Our exoskeleton lifts the wearer's foot with a strap over the front of the shoe. Many wearers can't feel their feet, so the strap needs something soft under it that spreads the pull.

The strap is 38 mm webbing. Seen from the front it forms an arch over the sole plate: 137 mm wide inside, its crown 83 mm above the floor, with 33 mm radii at the shoulders. It is in two halves that close by hook and loop: the one underneath ends 32 mm past the middle of the crown, and the other laps 129 mm over it. The plate's deck is 42 mm above the floor. Behind the strap the instep must stay free for a second strap, so stay within 15 mm of this one's rear edge; towards the toes there is room. In a quick step the foot pulls with about 45 N. The pad gets sweat and daily cleaning. 24 a year.

A strap 38 mm wide would press 45 N onto a small patch of shoe, so the pad is wider than the strap and soft. It is 8 mm closed-cell EVA foam, which doesn't soak up sweat and can be wiped clean, cut flat by laser to about 166 × 74 mm and formed into the arch. No mould is needed.

- It follows the inside of the strap's underneath half exactly: 137 mm over its outer faces, with 33 mm outer radii. It can be stuck on without folds, but to that half only, so that the strap still opens.
- The 74 mm length lies mostly forward: 31 mm ahead of the strap and 5 mm behind it, which leaves the instep free. Over a shoe the second strap's front edge comes to about 7 mm behind this strap, so a longer rear edge would run into it.
- Through 8 mm of foam the strap's pull spreads by about 8 mm forward, and behind by the 5 mm that there are, to 51 mm; the foam beyond that only pads the strap's front edge. On the flat of the crown, about 71 × 51 mm, 45 N makes 12 kPa. Under the bare webbing it would be 17 kPa.
- The sides end 6 mm above the deck, and 43 mm once the strap is let out, so they don't catch under the shoe as it slides in.

The pad is drawn on the strap with its crown at 83 mm. Inside the foam the arch is then 121 mm wide, but only 33 mm high above the deck, and an adult's shoe is about 70 mm high there. So for the shoe the strap is let out by 74 mm, which lifts its crown to 120 mm, makes the arch 70 mm high inside the foam and leaves 55 mm of the strap's lap. That is enough: 45 N pulls with about 23 N on each side, or 1 N on each square centimetre of the lap, and hook and loop holds several.

The pad is stuck on 37 mm further up the strap than it is drawn, so that it stays in the middle of the crown; its flat cut and its bends stay the same. The underneath half then ends 5 mm short of the middle and holds just under half of the pad's length; the rest lies loose under the other half.

CAD program (CadQuery, mm):

```python
"""Toe pad."""

import cadquery as cq

FOOT_HALF = 67
TOE_PAD_T = 8
TOE_CROWN = 84  # over a shoe the strap is let out by 74, and the pad stuck on 37 further up it

foot = 48
bend = TOE_CROWN - 5 - 29  # height at which the sides start to curve
outer, outer_top, outer_r = FOOT_HALF - 2.5 + TOE_PAD_T / 2, TOE_CROWN - 5 + TOE_PAD_T / 2, 29 + TOE_PAD_T / 2
inner, inner_top, inner_r = outer - TOE_PAD_T, outer_top - TOE_PAD_T, outer_r - TOE_PAD_T

pad = (
    cq.Workplane("YZ", origin=(-50, 0, 0))
    .moveTo(-outer, foot)
    .lineTo(-outer, bend)
    .tangentArcPoint((outer_r - outer, outer_top), relative=False)
    .lineTo(outer - outer_r, outer_top)
    .tangentArcPoint((outer, bend), relative=False)
    .lineTo(outer, foot)
    .lineTo(inner, foot)
    .lineTo(inner, bend)
    .tangentArcPoint((inner - inner_r, inner_top), relative=False)
    .lineTo(inner_r - inner, inner_top)
    .tangentArcPoint((-inner, bend), relative=False)
    .lineTo(-inner, foot)
    .close()
    .extrude(24 + 50)  # the second strap passes close behind
)

result = pad
```
